Clean air leaves a sweeper's filter box through a 130 mm round opening and must reach the eye of the fan wheel with little leaking back. Measured from the box's outer face, the wheel's front shroud begins 46 mm away; its eye is also 130 mm across, in line with the opening, and it turns at 6,500 rpm. The fan's 3 mm back plate lies on the box's face and may be cut to suit. About 0.35 m³/s of filtered but damp air passes. One per machine, 150 a year.

A straight tube is enough, since both openings are 130 mm and in line. I saw it from 133.35 mm steel tube with a 2 mm wall. Its 129.4 mm bore matches the eye, so the air meets no step worth counting, and it flows at about 27 m/s.

The length decides the leakage. At 44 mm the tube ends 2 mm short of the turning shroud. The ring-shaped gap is then 3.14 x 130 x 2 = 820 mm², about 6% of the eye's area. A smaller gap would leak less, but a welded tube may stand slightly out of square, and the wheel must never touch it.

The tube passes through the back plate and butts against the box. The plate hides that joint, so the tube is welded all round to the plate, which is itself welded to the box. It is coated afterwards against the damp air.

The model, in CadQuery:

```python
"""Fan inlet. Leads the air to 2 mm from the eye of the impeller."""

import cadquery as cq

FLANGE_H = 20
DUCT_WALL = 2
SCROLL_W = 130
BLADE_SIZE = (56, 59)
FAN_INLET_D = 133.35

FAN_HUB = FLANGE_H + 5  # from the motor's face to the impeller's disc

result = (
    cq.Workplane("XY")
    .circle(FAN_INLET_D / 2)
    .circle(FAN_INLET_D / 2 - DUCT_WALL)
    .extrude(SCROLL_W - FAN_HUB - BLADE_SIZE[1] - 2)
)
```
